The wearer, up to 1,000 N, stands in his own shoes on this plate; every gram here is swung at each step. Forty a year, left and right feet equally.

x runs forward from the ankle axis, y sideways from the foot's middle. Beneath is 6 mm of firm foam with a metal keel in it. The keel has M4 threads at x -20 and 156, y ±10. Beside the foot, on its outer side only, the keel's upright has a fillet that begins at y 49, from x -28 to 66.

Rivets of 4 mm hold straps at (115, ±43), (141, ±43) and (208, 0), and a sensor lead at x 77 and 95, y 43 on the outer side. Sensor discs of 28 mm lie on top at x -40 and 180. Shoes are up to about 110 mm wide. Nothing hard may stand up under the sole at the keel's screws.

A flat plate is enough, because foam and keel support it from below. I laser-cut it from 4 mm 7075-T6, then countersink it. Four millimetres takes the head of an M4 countersunk screw flush and leaves metal under it.

The outline is 280 x 114 mm, widest at the ball of the foot, 138 mm ahead of the ankle. In the arch the edges are cut back to y ±48.6, 0.4 mm clear of the upright's fillet.

The upright is on one side only, but I cut both edges alike and repeat the lead's rivet holes on both sides. The plate is then symmetric, and one pattern serves both feet.

Two windows of 90 x 22 mm lighten the arch by about 42 g. They end well short of both sensor discs, which need solid metal beneath. Rivet holes are 4.2 mm.

CAD program (OpenSCAD, mm):

```openscad
// Footplate.

$fn = 96;

SCREW = 4;
CLEAR = 4.5;
SINK = 2.24;  // a countersunk head in diameters, ISO 10642
RIVET_HOLE = 4.2;
WEB_T = 1.5;
HEEL = -58;
TOE = 222;
HEEL_R = 45;
BALL_X = 138;
BALL_R = 57;
TOE_R = 42;
SOLE_T = 4;
CHEEK_FRONT = 66;
SOLE_SCREWS = [-20, 156];
SOLE_ROWS = 20;
ARCH_HALF = 48.6;
ARCH_WINDOW = [90, 22, 10];  // length, width, corner radius
ARCH_AT = [50, 19];
INSTEP_X = 128;
TUCK = 24;
SOLE_TAIL_X = 86;
LEAD_RIVETS = [18, 43];
eps = 0.01;

function corners(w, h, x = 0, y = 0) =
    [for (i = [-1, 1], j = [-1, 1]) [x + i * w / 2, y + j * h / 2]];

INSTEP_HALF = BALL_R + 0.5;
TOE_END = TOE + 0.5;
LEAD_HOLES = corners(LEAD_RIVETS[0], 2 * LEAD_RIVETS[1], SOLE_TAIL_X);
SOLE_HOLES = [for (x = SOLE_SCREWS, k = [-1, 1]) [x, k * SOLE_ROWS / 2]];  // at the keel's ends, where it and the plate bend least
TUCK_RIVET = 11;  // from a strap's end
RIVET_SPAN = 26;  // across the instep strap
RIVET_IN = WEB_T + TUCK - TUCK_RIVET;
SOLE_RIVETS = concat(
    corners(RIVET_SPAN, 2 * (INSTEP_HALF - RIVET_IN), INSTEP_X),
    [[TOE_END - RIVET_IN, 0]]
);

module oblong(w, h, r) {
    offset(r) square([w - 2 * r, h - 2 * r], center = true);
}

module sole_outline() {
    hull() {
        translate([HEEL + HEEL_R, 0]) circle(HEEL_R, $fn = 360);
        translate([BALL_X, 0]) circle(BALL_R, $fn = 360);
        translate([TOE - TOE_R, 0]) circle(TOE_R, $fn = 360);
    }
}

// The relief beside the arch, run out well past the sole's edge.
module arch_edge(r = 10, run = 4) {
    rise = run * (BALL_R - ARCH_HALF);
    offset(r) offset(delta = -r)
        polygon([
            [0, ARCH_HALF],
            [CHEEK_FRONT, ARCH_HALF],
            [CHEEK_FRONT + run * 16, ARCH_HALF + rise],
            [0, ARCH_HALF + rise]
        ]);
}

// A countersunk screw hole, down from z = 0.
module countersunk(d, clear, depth) {
    head = (SINK - 1) * d / 2;
    translate([0, 0, -depth - eps]) cylinder(d = clear, h = depth + 2 * eps);
    translate([0, 0, -head])
        cylinder(r1 = d / 2, r2 = SINK * d / 2 + eps, h = head + eps);
}

difference() {
    linear_extrude(SOLE_T)
        difference() {
            sole_outline();
            // the arch is lightened, and its edge clears the bracket's fillet
            for (k = [0, 1]) mirror([0, k]) {
                translate(ARCH_AT) oblong(ARCH_WINDOW[0], ARCH_WINDOW[1], ARCH_WINDOW[2]);
                arch_edge();
            }
            for (p = concat(SOLE_RIVETS, LEAD_HOLES))
                translate(p) circle(d = RIVET_HOLE);
        }
    for (p = SOLE_HOLES)
        translate([p[0], p[1], SOLE_T]) countersunk(SCREW, CLEAR, SOLE_T);
}
```
